Two of these run fore and aft along the base of a hospital robot and carry its cabinet. The whole robot weighs 310 kg laden. Heights are from the base plate's top face; y is rearward from the drive axle.
- The rail stands on the steel base plate. The aluminium deck lies on it at 76.2 mm.
- The deck is held by M6 screws from above, on the rail's centre line, at y −270, −130, 60 and 270. There is no access from below once the base is built.
- Cross members meet its inner face at y ±215. A bridge at y 0 pushes up on it with 615 N from a suspension spring.
- Castors support the base at y ±285. Their nuts stand 40 mm either side of the centre line and need a socket, so the rail may be 60 mm wide at most.
- It must support the base past the centres of both castors.
- 100 a year, indoors.

The deck height is given, so I look for a stock tube that stands 76.2 mm high and stays under 60 mm wide. Rectangular S235 tube of 50.8 × 76.2 × 3 fits, and it welds to the base plate and cross members.

Strength is no issue. The spring's 615 N in the middle of a 570 mm span makes 88 N m, or about 6 MPa in this section. The cabinet's weight bends the rail the other way: even half of the laden robot, 1520 N, in the middle of that span would make only 217 N m, or about 15 MPa, and S235 yields at 235. The height decides the tube, not the load.

It is sawn square to 620 mm, from y −295 to 325, and so passes the centres of both castors. Nobody can hold a nut inside a closed tube, and a 3 mm wall is thin for an M6 thread. So the top wall gets four 9 mm holes for rivet nuts, drilled in a jig. The rail is powder-coated with the welded frame.

The model, in build123d:

```python
"""Side rail."""

from build123d import *

RAIL_W = 50.8
RAIL_H = 76.2
RAIL_WALL = 3
RAIL_FROM = -295
RAIL_TO = 325
DECK_SCREW_Y, RIVET_NUT = (-270, -130, 60, 270), (6, 9, 14)  # thread, body, length


def level(z):
    return Plane.XY.offset(z)


def facing(y):
    """The plane at y with coordinates (x, z); it looks ahead."""
    return Plane.XZ.offset(-y)


def outline(points, plane=Plane.XY):
    """A polygon of (x, y) or (x, y, corner radius)."""
    with BuildSketch() as sketch:
        turn = sum(a[0] * b[1] - a[1] * b[0] for a, b in zip(points, [*points[1:], points[0]]))
        Polygon(*[p[:2] for p in (points if turn > 0 else points[::-1])], align=None)
        for x, y, radius in (p for p in points if len(p) > 2):
            fillet(sketch.vertices().sort_by_distance((x, y, 0))[0], radius)
    return plane * sketch.sketch


def rectangle(x0, x1, y0, y1, radius=0, plane=Plane.XY):
    return outline([(x, y, radius) if radius else (x, y) for x, y in ((x0, y0), (x1, y0), (x1, y1), (x0, y1))], plane)


def circles(points, diameter, plane=Plane.XY):
    with BuildSketch() as sketch:
        with Locations(*points):
            Circle(diameter / 2)
    return plane * sketch.sketch


def pierce(sketch, reach=8):
    """Cuts a sketch through the wall that it lies on."""
    extrude(sketch, reach, both=True, mode=Mode.SUBTRACT)


start = RAIL_FROM
end = RAIL_TO
nuts = DECK_SCREW_Y

with BuildPart() as rail:
    extrude(rectangle(-RAIL_W / 2, RAIL_W / 2, 0, RAIL_H, 2 * RAIL_WALL, facing(end)), end - start)
    extrude(rectangle(RAIL_WALL - RAIL_W / 2, RAIL_W / 2 - RAIL_WALL, RAIL_WALL, RAIL_H - RAIL_WALL, RAIL_WALL, facing(end)), end - start, mode=Mode.SUBTRACT)
    if nuts:
        pierce(circles([(0, y) for y in nuts], RIVET_NUT[1], level(RAIL_H)))

result = rail.part
```
